This shaft turns a motor's rotation into the stroke of a pipette's piston. Stations are from the upper face of its upper bearing. Two ball bearings with 3 mm bores sit at 0 to 3 and 8 to 11 mm, and a retaining clip for a 1.9 mm groove goes just above 0. A plastic gear with a 3 mm bore fills 11 to 17 mm and must neither slip nor creep along. A rubber ring of 1 mm section and 2.5 mm bore sits at 18.2 to 19.2 mm as the upper buffer. The nut, M3 x 0.5 and 5.4 mm long, travels between 20.8 and 46.7 mm; nothing may reach past 47 mm. Thrust always points toward the bearings: 33 N in work and 80 N at stall, with 13 and 31 N mm of torque. The thread runs greased. Quantity is 5,000 a year.

All the thrust goes one way, so a collar can carry it: 4.8 mm across, at 17 to 18.2 mm, it pushes the gear's hub against the lower bearing. The gear's press fit then has only torque to hold, on a knurl 3.1 mm across and 5 mm long.

Turning the collar from bar would waste most of the metal. The blank is stainless 304 wire, a little over 3 mm, with the collar upset and the length below it extruded to 2.68 mm by cold heading; knurl and thread are then rolled, the clip's groove is turned, and the bearing journal is ground to 3.005 mm for a light press.

A 1 mm run-out, 2.68 mm across, lets the thread finish short of the collar and is also the seat of the rubber buffer. The thread runs from 19.2 to 46.5 mm, so the nut keeps all but 0.2 mm of its length at the lowest point.

At stall, 80 N on the 2.39 mm thread core is 18 MPa.

CAD program (build123d, mm):

```python
"""Lead screw. Runs in PTFE grease. The run-out under the collar holds the buffer.
z = 0 is the screw's upper end, 2 mm above the upper face of the upper bearing, and z runs down toward the thread.
The stations in the constants are 77 at that face."""

from build123d import *

BEARING_X = 77
COLLAR_X = 94
SCREW_X, SCREW_D, JOURNAL_D, LEAD, SCREW_END, SLIDE_TOP = 75, 3, 3.005, 0.5, 123.5, 96.2
KNURL_X = 89
COLLAR_D = 4.8
CLIP_GROOVE = (1.9, 0.55)
RUN_OUT = 1
UP = (Align.CENTER, Align.CENTER, Align.MIN)
CUT = Mode.SUBTRACT


def turned(profile, start=0, mode=Mode.ADD):
    """Revolves (radius, station) points about z, with z = 0 at the station start."""
    with BuildSketch(Plane.XZ) as section:
        Polygon(*[(r, x - start) for r, x in profile], align=None)
    return revolve(section.sketch, Axis.Z, mode=mode)


def tube(d, bore, length):
    with BuildPart() as part:
        Cylinder(d / 2, length, align=UP)
        if bore:
            Hole(bore / 2)
    return part.part


with BuildPart() as part:
    turned([(0, SCREW_X), (JOURNAL_D / 2, SCREW_X), (JOURNAL_D / 2, KNURL_X), (SCREW_D / 2 + 0.05, KNURL_X), (SCREW_D / 2 + 0.05, COLLAR_X), (COLLAR_D / 2, COLLAR_X),
            (COLLAR_D / 2, SLIDE_TOP - RUN_OUT), (SCREW_D / 2, SLIDE_TOP - RUN_OUT), (SCREW_D / 2, SCREW_END), (0, SCREW_END)], SCREW_X)
    add(Pos(0, 0, SLIDE_TOP - RUN_OUT - SCREW_X) * tube(COLLAR_D, SCREW_D - 0.65 * LEAD, RUN_OUT), mode=CUT)
    add(Pos(0, 0, BEARING_X - CLIP_GROOVE[1] - SCREW_X) * tube(COLLAR_D, *CLIP_GROOVE), mode=CUT)

result = part.part
```
